- Closes the open underside of a small drone's hollow arm and stands the craft on the ground.
- Datum: the arm's hinge axis, x toward the motor at 84.2, z from the motor seat, in mm. The ground is at z -50.4.
- Arm: inner walls 7.2 apart, round pod of inner radius 8.6 under the motor. Its lower edge is at z -9.6 up to x 18.5, then slopes to -12.3 at x 22.
- Bosses for 1.4 mm screws, driven from below, end at z -10 at (29, 0) and (86.7, ±5.4).
- Three ribs in the pod end at z -11.3, more than 7.1 from the motor's axis, at 0°, 135° and 225°.
- An LED strip, 18 long, stands on edge at x 47.2 with its back at y 1.5; it needs a backing. Wires run above the part and turn up at x below 6.
- Landing: 5.3 N on the foot, in any direction.
- 100,000 a year; grass, grit, damp.

A separate leg would need its own joint, so cover and leg are one ABS moulding.

The cover is a 1.0 mm plate that follows the arm's stepped lower edge. It is 6.9 mm wide, 0.15 mm clear of each wall, and starts at x 6.4 to leave the wires free. Under the motor it widens to a disc that bears on the three ribs, so an upright landing pushes on those and on the bosses, not on the screws.

The leg stands 4.2 mm outside the motor's axis. At the top it is 7.2 × 7 mm, and it narrows by 2.1° a side down to the ground. It is hollow, open at the top, with walls of about 1 mm. With all 5.3 N sideways at the foot, 5.3 × 38 = 200 N mm gives about 6 MPa at the top, little for ABS.

Two screw heads sink into the plate beside the leg, 0.4 mm clear of it. An upright rib, 14 mm long, backs the LED strip.

The part in CadQuery (millimetres):

```python
"""Front leg right."""

import math
import cadquery as cq

WALL = 1.0
DRAFT = 1.0
DEEP_DRAFT = 0.6  # on deep walls, posts and bores
SMALL_SCREW = 1.4  # tapping screws
CLEAR = {SMALL_SCREW: 1.6}
HEAD_ROOM = {SMALL_SCREW: 3.1}
FRONT_MOTOR = (99, 79)
FRONT_SEAT = 50.4  # height of the motor seat
ARM_ANGLE = 30
HINGE_X = 26.1
FRONT_LENGTH = (FRONT_MOTOR[0] - HINGE_X) / math.cos(math.radians(ARM_ANGLE))
ARM_HALF = 4.6
ARM_BOTTOM = -12.3
ROOT_BOTTOM = -9.6
UNDER_STEP = 18.5
UNDER_RAMP = 3.5
MOTOR_POD_R = 9.6
POD_SCREW_R, POD_SCREW_ANGLE, BEAM_SCREW_X = 6, 65, 29
ARM_BOSS_Z, COVER_START = ARM_BOTTOM + 2.3, 6.4
LEG_SEATS, LEG_SEAT_R = (0, 135, 225), 7.1  # ribs in the motor pod on which the leg bears
LAMP_BACK = 37
LAMP_Z = -9.3
LAMP_STRIP = (18, 3.2, 1.1)
LEG_OUT, LEG_TOP, FRONT_LEG_TAPER = 4.2, (7.2, 7, 2.7), 2.1


def lean(depth, draft=DRAFT):
    return abs(depth) * math.tan(math.radians(draft))


def polar(r, angle):
    return r * math.cos(math.radians(angle)), r * math.sin(math.radians(angle))


def level(z, x=0, y=0):
    return cq.Workplane("XY", origin=(x, y, z))


def arm_screws():
    x, y = polar(POD_SCREW_R, POD_SCREW_ANGLE)
    return [(BEAM_SCREW_X, 0), (FRONT_LENGTH + x, y), (FRONT_LENGTH + x, -y)]


def leg_form(t):
    """The landing leg under a motor, t under its skin."""
    by = t - lean(1.1 * t, FRONT_LEG_TAPER)
    w, h, r = LEG_TOP
    top = cq.Sketch().rect(w - 2 * by, h - 2 * by).vertices().fillet(r - by)
    start, end = ARM_BOTTOM + 1.1 * t, 1.3 * t - FRONT_SEAT
    return level(start, FRONT_LENGTH + LEG_OUT).placeSketch(top).extrude(end - start, taper=FRONT_LEG_TAPER)


def arm_cover():
    half = ARM_HALF - WALL - 0.15
    beam = cq.Sketch().rect(FRONT_LENGTH - COVER_START, 2 * half).vertices().fillet(0.6)
    part = (
        level(ARM_BOTTOM, (COVER_START + FRONT_LENGTH) / 2)
        .placeSketch(beam)
        .extrude(ROOT_BOTTOM + WALL - ARM_BOTTOM, taper=DEEP_DRAFT)
    )
    pod = level(ARM_BOTTOM, FRONT_LENGTH).circle(MOTOR_POD_R - WALL - 0.12).extrude(WALL, taper=DRAFT)

    # a floor of even thickness along the stepped underside of the arm
    shift = WALL * math.tan(math.atan2(ROOT_BOTTOM - ARM_BOTTOM, UNDER_RAMP) / 2)
    floor = (
        cq.Workplane("XZ")
        .polyline([
            (-40, ROOT_BOTTOM),
            (UNDER_STEP, ROOT_BOTTOM),
            (UNDER_STEP + UNDER_RAMP, ARM_BOTTOM),
            (140, ARM_BOTTOM),
            (140, ARM_BOTTOM + WALL),
            (UNDER_STEP + UNDER_RAMP + shift, ARM_BOTTOM + WALL),
            (UNDER_STEP + shift, ROOT_BOTTOM + WALL),
            (-40, ROOT_BOTTOM + WALL),
        ])
        .close()
        .extrude(50, both=True)
    )
    part = part.union(pod).intersect(floor)

    # hollow landing leg
    part = part.union(leg_form(0)).cut(leg_form(WALL))

    # sunk screws, and the rib behind the lamp
    inside = ARM_BOTTOM + WALL
    bosses = level(inside).pushPoints(arm_screws()).circle(4.9 / 2).extrude(ARM_BOSS_Z - inside, taper=DRAFT)
    x, y = polar(LEG_SEAT_R - 0.6, LEG_SEATS[1])
    ribs = (
        level(inside, FRONT_LENGTH + (x + 1) / 2)
        .pushPoints([(0, y), (0, -y)])
        .rect(1 - x, 1.2)
        .extrude(ARM_BOSS_Z - 0.2 - inside, taper=DRAFT)
    )  # ribs from the screws toward the seats
    heads = (
        level(ARM_BOTTOM)
        .pushPoints(arm_screws())
        .circle(HEAD_ROOM[SMALL_SCREW] / 2)
        .extrude(ARM_BOSS_Z - WALL - ARM_BOTTOM, taper=DRAFT)
    )
    holes = (
        level(ARM_BOTTOM)
        .pushPoints(arm_screws())
        .circle(CLEAR[SMALL_SCREW] / 2)
        .extrude(ARM_BOSS_Z - ARM_BOTTOM)
    )
    part = part.union(bosses).union(ribs).cut(heads).cut(holes)

    back = ARM_HALF - 2 * WALL - LAMP_STRIP[2] - 0.12
    lamp_rib = (
        level(inside, FRONT_LENGTH - LAMP_BACK, back - WALL / 2)
        .rect(14, WALL)
        .extrude(LAMP_Z + 1.2 - inside, taper=DEEP_DRAFT)
    )
    return part.union(lamp_rib)


result = arm_cover()
```
